- Closes the underside of a small photometer housing against light and splashes, and anchors the instrument's cable.
- Datum: the axis of an upright flow cell, 23.5 mm across, which passes the plate's right edge; x to the right, y to the rear.
- Housing above: covers x -44 to 0 and y -44 to 86. M3 threads at x -22, y -40 and 82.
- A neighbouring plate continues from x 0 and takes the other half of the cell.
- Cable: its strain relief snaps in at x -30, y 66. It needs a 10 mm round hole with two flats 9 mm apart, facing front and rear, in a panel 0.8 to 2 mm thick. Users tug at the cable.
- It comes off when the wiring needs attention, and must connect electrically to the housing.
- 120 a year.

This is a flat lid, so one laser cut makes it, with no bends. The strain relief allows 0.8 to 2 mm; 1.5 mm aluminium sheet lies inside that range and is stiff enough for a tug at the cable.

The outline follows the housing, 44 x 130 mm. Where the cell passes, half of a 24 mm circle is cut from the right edge. That leaves 0.25 mm round the cell: little light gets in, and the plate does not push on it.

Two 3.4 mm holes take the M3 screws. With toothed washers under their heads they bite through the paint, which connects the plate to the housing. The hole for the strain relief keeps its two flats, so the cable cannot turn and twist its cores.

CAD program (CadQuery, mm):

```python
"""Sample floor."""

import cadquery as cq

SHEET = 1.5
CLEAR = {3: 3.4, 4: 4.5, 5: 5.5, 6: 6.6, 8: 9}
CELL_NECK = 23.5
OPTIC_Y = (-44, 86)
SAMPLE_X = (-44, 0)
OPTIC_END = 8
LEAD_EXIT = (-30, 66)
RELIEF_HOLE = 10  # panel hole, diameter
RELIEF_FLATS = 9  # panel hole, across its two flats


def floor_screws(x):
    return [(sum(x) / 2, y) for y in (OPTIC_Y[0] + OPTIC_END / 2, OPTIC_Y[1] - OPTIC_END / 2)]


def optical_floor(x):
    return (
        cq.Workplane("XY", origin=(x[0], OPTIC_Y[0], 0))
        .box(x[1] - x[0], OPTIC_Y[1] - OPTIC_Y[0], SHEET, centered=False)
        .faces(">Z")
        .workplane(origin=(0, 0, 0))
        .pushPoints(floor_screws(x))
        .hole(CLEAR[3])
        .pushPoints([(0, 0)])
        .hole(CELL_NECK + 0.5)
    )


relief = (
    cq.Workplane("XY")
    .circle(RELIEF_HOLE / 2)
    .extrude(SHEET)
    .intersect(cq.Workplane("XY").rect(RELIEF_HOLE, RELIEF_FLATS).extrude(SHEET))
    .translate((*LEAD_EXIT, 0))
)

floor = optical_floor(SAMPLE_X).cut(relief)

result = floor
```
